- Carries a bottle guide rail and lets an operator set it in or out by hand.
- One end stands square on the back of a stainless steel rail, 2.5 mm thick. Nothing may show on the rail's front, where bottles slide.
- The rod slides in a bracket bore of 12.2 mm diameter and 23 mm length. A 6 mm knob stud bears on it from above, at the middle of that bore.
- The stud is 27 mm from the rail's back with the rail fully open, and 101 mm with it fully closed.
- The rail must not turn, nor come out of its bracket when the knob is loose.
- The clamp holds 20 N along the rod.
- Wiped with damp cloths. 1,400 a year.

A length of 12 mm bright bar slides in the bracket as bought, so only its ends and one flat are machined. The rod is welded to the rail's back, which leaves the front clean. That calls for 304; the free-cutting 303 welds poorly.

The flat does three jobs. The stud presses on it, so the rail can't turn and the clamp leaves no burr on the sliding surface. Its ends also stop the travel. It runs from 24 to 104 mm from the rail's back: the 74 mm of travel plus the stud's 6 mm. It is 1.5 mm deep, which gives a face 7.9 mm wide for the 6 mm stud.

The rod is 111 mm long. Beyond the flat, 7 mm of full section keeps it from being drawn out, but only while the stud reaches below the rod's top. A turn lifts the M6 stud 1 mm, and the flat's end is 1.5 mm high, so after a turn and a half the rod can be drawn out. As drawn, it misses that need. The rod must be 116 mm long, with a groove 113 mm from the rail's back for a 12 mm retaining ring, put on once the rod is in its bracket. The ring can't enter the 12.2 mm bore, however loose the knob is. With the rail closed, the bracket's outer face is 101 + 11.5 = 112.5 mm from the rail's back, so the ring takes nothing off the travel. As drawn, the rod then ends 1.5 mm short of that face, so nearly the whole bore still guides it.

CAD program (OpenSCAD, mm):

```openscad
// Guide rod. Origin on the rail's back, z along the rod; the flat faces +x here and upward in use.

$fn = 96;

LEAD_IN = 0.5;
BEAM_W = 106;
FACE_Y = BEAM_W / 2;
GAP = 70;
GAP_MIN = 28;
GAP_MAX = 102;
GUIDE_Y = GAP / 2;
GUIDE_T = 2.5;
GUIDE_RANGE = [GAP - GAP_MAX, GAP - GAP_MIN];
ROD_D = 12;
ROD_FLAT = 1.5;
GUIDE_ROD_L = 111;
BRACKET_IN = 32;
BRACKET_OUT = 55;
KNOB_Y = (BRACKET_IN + BRACKET_OUT) / 2;

// Turned rod from z = 0 upward; both ends are chamfered.
module rod(d, length, edge = LEAD_IN) {
    rotate_extrude()
        polygon([
            [0, 0],
            [d / 2 - edge, 0],
            [d / 2, edge],
            [d / 2, length - edge],
            [d / 2 - edge, length],
            [0, length]
        ]);
}

length = GUIDE_ROD_L;
start = GUIDE_T;
travel = GUIDE_RANGE;

at = FACE_Y + KNOB_Y - GUIDE_Y - start;

difference() {
    rod(ROD_D, length);
    translate([ROD_D / 2 - ROD_FLAT, -ROD_D / 2, at + travel[0] - 3])
        cube([2 * ROD_FLAT, ROD_D, travel[1] - travel[0] + 6]);
}
```
